Two upright water pipes are bolted to the sides of a furnace's stands, and come off for service. Each pipe needs two brackets, so 240 are made a year.

Sizes from the pipe's axis, toward the stand:
- The pipe is 304 stainless steel, 89 mm outside, with a 3 mm wall.
- The stand carries a flat steel lug with two M10 threads, one above the other, 54 mm apart and 78 mm from the axis. The lug's face is vertical and in line with the axis, give or take half the bracket's thickness.
- The stand's wall is 130 mm from the axis.
- Hoses and site piping load one bracket with up to 1 kN, in any direction, on the pipe's axis.
- Water drips on it, and it sees heat and splashes.

The bracket is a flat plate with one edge welded along the pipe, so a laser-cut rectangle is all it takes. I choose 304, as the pipe is: the weld stays stainless, and no paint is needed where water drips.

It is 52 wide, 100 high and 8 thick. From the pipe's surface at 44.5 it reaches 96.5, so it keeps 33.5 off the stand's wall. Two 11 holes, 54 apart, lie 78 from the axis. That is 18.5 from the free edge.

The worst pull is square to the plate: 1 kN at 78 from the bolts is 78 Nm. Less the two holes, the section there has 832 mm³, which gives 94 MPa, under half of what 304 bears before it yields. The 100 height spreads the load along the pipe's thin wall, and the two bolts keep the pipe upright.

The model, in CadQuery:

```python
"""Riser tab: the bracket, with its origin in the middle of one face and y up. Its edge at +x is welded to the pipe, whose axis is at x = 70.5; the stand is toward -x."""

import cadquery as cq

METRIC = {4: (7, 2.8, 3.2, 0.7, 4.5), 5: (8, 3.5, 4.7, 0.8, 5.5), 6: (10, 4, 5.2, 1, 6.6), 8: (13, 5.3, 6.8, 1.25, 9),
          10: (16, 6.4, 8.4, 1.5, 11), 12: (18, 7.5, 10.8, 1.75, 13.5), 16: (24, 10, 14.8, 2, 18), 20: (30, 12.5, 18, 2.5, 22), 24: (36, 15, 21.5, 3, 26)}
MAIN = (89, 3)
RISER_X = 1090
RISER_TAB = (52, 100, 8)
RISER_TAB_BOLTS = 54
RISER_BOLT_X = 1012


def spread(count, pitch):
    return [(k - (count - 1) / 2) * pitch for k in range(count)]


def clear(thread):
    return METRIC[thread][4]


x = RISER_BOLT_X - RISER_X + MAIN[0] / 2 + RISER_TAB[0] / 2

result = (
    cq.Workplane("XY")
    .rect(RISER_TAB[0], RISER_TAB[1])
    .pushPoints([(x, y) for y in spread(2, RISER_TAB_BOLTS)])
    .circle(clear(10) / 2)
    .extrude(RISER_TAB[2])
)
```
